- Purpose: take the push of two rubber buffers that limit a track's rocking, and lead it into the thin floor and walls of a robot's hull.
- Datum: the outer face of the hull's inner wall, at the middle of the buffer pair.
- Buffers: two, 75 across, 84 apart along the hull, centred 45 out from the wall. Each has 900 N/mm.
- Their free tops stand 14 below the floor's underside. They should be slightly squeezed at rest.
- At the end of the swing they are squeezed by about 19 mm, which makes 34 kN for the pair.
- The floor is 5 mm thick. The hull's outer wall stands 375 from the inner one.
- Spray and mud from the track.
- 160 a year.

A 5 mm floor would dish under 34 kN on two small spots, so a thick plate goes between. It is 15 mm S355, laser-cut and welded under the floor and against the inner wall. The thickness also sets the rest position: 15 in a gap of 14 squeezes the rubber by 1 mm, so nothing rattles.

At the wall the plate is 160 wide and keeps that width for 83 mm. The buffers cover 159 × 75, so their whole faces bear on it.

From there it tapers over the remaining 292 mm to 50 wide at the outer wall. The load is thus carried across the full floor, with less steel where less force is left. There are no holes, because the buffers only press on it.

The model, in CadQuery:

```python
"""Buffer seat.

x runs along the hull from the middle of the buffer pair, y outward from the robot's middle: the datum,
the outer face of the inner wall, lies at y = 321. z = 0 is halfway through the plate, whose top lies under the floor.
"""

import cadquery as cq

BUFFER_Y = 366
PAD = (160, 76)
SEAT_T = 15
INNER_Y, OUTER_Y, INNER_T, WALL_T = 315, 700, 6, 4
HULL_IN, HULL_OUT = INNER_Y + INNER_T, OUTER_Y - WALL_T

half = [(PAD[0] / 2, HULL_IN), (PAD[0] / 2, BUFFER_Y + PAD[1] / 2), (25, HULL_OUT)]
seat = (
    cq.Workplane("XY")
    .polyline(half + [(-x, y) for x, y in half[::-1]])
    .close()
    .extrude(SEAT_T / 2, both=True)
)

result = seat
```
